- Joins a vehicle's front crossbar to the horizontal plate above it, which holds the right caster and a screen post.
- Datum: where its axis meets the crossbar's, at the end of that 30 mm square tube. The axis rises outwards at 55 degrees.
- The plate's underside is 157 mm above the datum.
- A rider may pull the screen's top edge with 400 N, mainly across the vehicle, 1.02 m above the datum.
- The screen's cables come down from the plate into the crossbar.
- A camera lead with a USB-C plug joins them from the front. Its entry must hide inside a housing that spans 130 to 172 mm above the datum; a 16 mm grommet guards it.
- 60 a year, indoors.

The screen's pull governs, not the caster. 400 N × 1.02 m is about 410 N·m at the foot. A 30 mm square S355 tube with a 3.2 mm wall has a section modulus near 2,600 mm³, so a pull straight across gives 157 MPa, and a slanting one about 200.

The tube is sawn 192 mm long on its axis. Its lower end has a 27.5 degree mitre to match the crossbar; its upper end is cut level, to sit flat under the plate. Both ends stay open for the cables.

The camera's port is a single 16 mm hole, 174 mm up the axis, which puts it about 143 mm above the datum and inside the housing. It is in the front wall only. For a pull across the vehicle that wall is a web, and the hole lies on its neutral axis. The rear wall stays whole for the fore-and-aft part of the pull.

The model, in CadQuery:

```python
"""Right rising arm. Carries the screen post as well as its caster, so its rear wall stays whole.

Drawn lying down: its axis runs along x from the datum, and its front wall, with the port, faces +y.
"""

import math
import cadquery as cq


def sin(degrees):
    return math.sin(math.radians(degrees))


def tan(degrees):
    return math.tan(math.radians(degrees))


HEAVY = (30, 2.5, 4)
STOUT = (HEAVY[0], 3.2, HEAVY[2])  # EN 10210; for the crossbar and the rising arms
TUBE = HEAVY[0]
BAR_Z, ARM_RISE = 113, 55
ARM_PORT_L = 174
ARM_PORT_D = 16
ARM_TOP = 270
ARM_L = (ARM_TOP - BAR_Z) / sin(ARM_RISE)


def sawn(section, length, start, end):
    """A square tube of the cut list, along x from 0."""
    size, wall, r = section
    outer = cq.Sketch().rect(size, size).vertices().fillet(r)
    bore = cq.Sketch().rect(size - 2 * wall, size - 2 * wall).vertices().fillet(r - wall)
    stock = cq.Workplane("YZ", origin=(-size, 0, 0))
    tube = (
        stock.placeSketch(outer).extrude(length + 2 * size)
        .cut(stock.placeSketch(bore).extrude(length + 2 * size))
    )
    between_cuts = (
        cq.Workplane("XZ")
        .polyline([
            (-size * tan(start), -size),
            (length - size * tan(end), -size),
            (length + size * tan(end), size),
            (size * tan(start), size),
        ])
        .close()
        .extrude(size, both=True)
    )
    return tube.intersect(between_cuts)


# the camera lead's port, in the front wall
port = cq.Workplane("XZ").center(ARM_PORT_L, 0).circle(ARM_PORT_D / 2).extrude(-TUBE)

arm = sawn(STOUT, ARM_L, ARM_RISE / 2, ARM_RISE - 90).cut(port)

result = arm
```
